Presses a 0.2 mm cleaning thread on the end of a 2.5 mm fibre ferrule, and turns half a turn while the thread is drawn across. Distances run back from the pressing face.

- Enters an adapter's split sleeve for 2.5 mm ferrules.
- Nozzle: 2.6 mm bore at its tightest, from 8.5 to 23 mm, opening to 4.7 mm at 26.5.
- Spring: 3.4 mm inside, 4.4 outside, between this part at 28.2 mm and a shaft at 48.2. Up to 5.5 N.
- Shaft: a fork with a slot 1.2 mm wide and 12.5 deep from 48.2 mm, and a window in each prong, 1.8 mm wide, from 51.2 to 58.1 mm. The shaft turns this part, lets it slide back 4.5 mm and keeps it from falling out.
- The thread comes and goes along two opposite sides and must cross the centre.
- Must not hold a static charge.
- 300,000 a year.

At 2.4 mm diameter the tip slides in both the sleeve and the nozzle. The thread needs its own room inside that diameter, so it runs in two side slits 0.6 mm wide. It comes through two 0.5 mm eyes in a face 0.8 mm thick. A track 0.06 mm deep joins the eyes and keeps the thread on the centre, while 0.14 mm of it stands proud to wipe. The track's ends are rounded where the thread turns in.

Behind, a 4.4 mm collar seats the spring and a 3.2 mm stem centres it. The stem ends 4.5 mm before the shaft, which sets the travel. A flat tang, 1.0 mm thick, slides in the fork and takes its torque. Two barbs snap into the windows and hold the tip against the spring.

I mould it in an antistatic acetal. The slits open sideways with the mould halves, and two short pins form the eyes.

CAD program (CadQuery, mm):

```python
"""Tip. X runs back along its axis, and the pressing face is at x = -45: add 45 to an x for the distance from the face."""

import cadquery as cq

PLAY = 0.2
TIP_TRAVEL = 4.5
WALL = 1.2
ROD_D = 4.4
THREAD_SLOT = 1.2
WEB = 1.6
CATCH_L = 3
TIP_X, TIP_D, TIP_EDGE = -45, 2.4, 0.15  # slides in the split sleeve for a 2.5 mm ferrule, IEC 61754-4, -2 and -13
TIP_SLIT, SLIT_RAMP, EYE_D, EYE_Y, FACE_T = 0.6, 3, 0.5, 0.6, 0.8
TRACK_W, TRACK_DEPTH, TRACK_R = 0.25, 0.06, 0.2  # keeps the thread on the fibre, and leaves it proud of the face
TIP_SEAT_X, STEM_D, STEM_L, TANG_T, BARB_L, BARB_H = -16.8, 3.2, 15.5, THREAD_SLOT - PLAY, 2, 0.6
FORK_X = TIP_SEAT_X + STEM_L + TIP_TRAVEL
CATCH_X = FORK_X + CATCH_L

collar, heel, tang = TIP_SEAT_X - WALL, TIP_SEAT_X + STEM_L, TANG_T / 2
tip = (
    cq.Workplane("XY")
    .polyline([
        (TIP_X, 0), (heel, 0), (heel, STEM_D / 2), (TIP_SEAT_X, STEM_D / 2), (TIP_SEAT_X, ROD_D / 2),
        (collar, ROD_D / 2), (collar, TIP_D / 2), (TIP_X + TIP_EDGE, TIP_D / 2), (TIP_X, TIP_D / 2 - TIP_EDGE),
    ])
    .close()
    .revolve(360, (0, 0, 0), (1, 0, 0))
)

# flat tang, which slides in the shaft's fork and takes its torque; two barbs hold it in against the spring
side = [(heel, tang), (CATCH_X, tang), (CATCH_X, tang + BARB_H), (CATCH_X + BARB_L, tang)]
tip = tip.union(
    cq.Workplane("XZ")
    .polyline(side + [(x, -z) for x, z in reversed(side)])
    .close()
    .extrude(WEB / 2, both=True)
)

# the thread runs in two side slits and crosses the face between two eyes
x = TIP_X + FACE_T
slit = (
    cq.Workplane("XY")
    .polyline([(x, EYE_Y - EYE_D / 2), (x + SLIT_RAMP, WEB / 2), (heel, WEB / 2), (heel, ROD_D), (x, ROD_D)])
    .close()
    .extrude(TIP_SLIT / 2, both=True)
)
eyes = (
    cq.Workplane("YZ", origin=(TIP_X, 0, 0))
    .pushPoints([(EYE_Y, 0), (-EYE_Y, 0)])
    .circle(EYE_D / 2)
    .extrude(FACE_T)
)
tip = tip.cut(slit).cut(slit.mirror("XZ")).cut(eyes)

# a shallow track from eye to eye, rounded where the thread turns in
bridge = (
    cq.Workplane("XY", origin=(TIP_X + TRACK_DEPTH + FACE_T / 2, 0, 0))
    .box(FACE_T, 2 * EYE_Y - EYE_D + TRACK_DEPTH, TRACK_W)
    .edges("|Z")
    .fillet(TRACK_R)
)
track = (
    cq.Workplane("XY", origin=(TIP_X, 0, 0))
    .box(TRACK_DEPTH + TRACK_R, 2 * EYE_Y, TRACK_W, centered=(False, True, True))
    .cut(bridge)
)

result = tip.cut(track)
```
